This part is the base of a robot's lamp tower; tower and ballasts lift off with it. Positions are from the tower's axis: x sideways, y astern.

- Below: four posts, 20 mm across with M8 threads, at x ±177, y −164 and 134. Screws from above.
- Above: the tower's foot, 150 mm across, six M6 bolts on a 130 circle starting at +x, with a 60 mm cable opening.
- Above: four M5 pillars at radius 88, from 22.5 degrees, and four M5 screws for the deck at radius 120, from 45 degrees.
- Hanging below: two ballast brackets, M5 screws from underneath at x ±105, y −115 and 85.
- A level pull of 200 N, from any side, acts 1,039 mm above it. It must not stay bent.
- The foot earths the tower through it.
- Once in place, nobody reaches under it to hold a nut. 50 a year.

The pull brings 208 N m into the plate. Fore and aft the posts stand 298 mm apart, so each pair answers with 698 N, 108 mm from the nearest bolts. Over a strip as wide as the foot, less two holes, 6 mm of S235 sees 698 × 108 / (138 × 6²/6) = 91 MPa. At 3 mm it would see 364 MPa and yield.

The same 6 mm gives every M5 and M6 screw a thread at least as long as its diameter. All are tapped straight into the plate, and no nuts are needed.

It is a flat laser-cut blank of 390 × 334 mm, 18 mm beyond the posts' centres, with corners rounded about them. The 80 mm bore leaves 10 mm round the cable opening, so leads don't touch a cut steel edge. Zinc plating in place of paint keeps the faces conductive for the earth.

The part in OpenSCAD (millimetres):

```openscad
// Tower plate.
//
// The origin is on the floor under the robot's drive axle: the tower's axis stands at y = 56, and the plate's upper face lies at z = 420.

$fn = 96;

SIDES = [1, -1];
CLEAR_M8 = 9;  // ISO 273 clearance hole
DECK_Z = 424;
SKIN = 2;
HOOD_Z = DECK_Z - SKIN;
POST_X = 177;
POST_Y = [-108, 190];
TOWER_PLATE_T = 6;
TOWER_PLATE_EDGE = 18;
TOWER_PLATE_BORE = 80;
TOWER_PLATE_Z = HOOD_Z - SKIN;
BALLAST_Y = 41;
BALLAST_BRACKET_X = 89;
BALLAST_BRACKET_HOLES = [100, 16];
TOWER_Y = 56;
FLANGE_PCD = 130;
LEG_R = 88;
PANEL_SCREW_R = 120;

module ring(radius, count, start = 0) {
    for (k = [0 : count - 1])
        rotate(start + 360 * k / count)
            translate([radius, 0])
                children();
}

module posts() {
    for (y = POST_Y, s = SIDES)
        translate([s * POST_X, y])
            children();
}

module hang_screws() {
    for (s = SIDES, t = SIDES)
        translate([s * (BALLAST_BRACKET_X + BALLAST_BRACKET_HOLES[1]),
                   BALLAST_Y + t * BALLAST_BRACKET_HOLES[0]])
            children();
}

// Carries tower, ballasts and hood as one module. Tower foot: six M6 on 130.
module tower_plate() {
    translate([0, 0, TOWER_PLATE_Z - TOWER_PLATE_T])
        linear_extrude(TOWER_PLATE_T)
            difference() {
                hull() posts() circle(TOWER_PLATE_EDGE);
                translate([0, TOWER_Y]) {
                    circle(d = TOWER_PLATE_BORE);
                    ring(FLANGE_PCD / 2, 6) circle(d = 6);
                    ring(LEG_R, 4, 22.5) circle(d = 5);
                    ring(PANEL_SCREW_R, 4, 45) circle(d = 5);
                }
                hang_screws() circle(d = 5);
                posts() circle(d = CLEAR_M8);
            }
}

tower_plate();
```
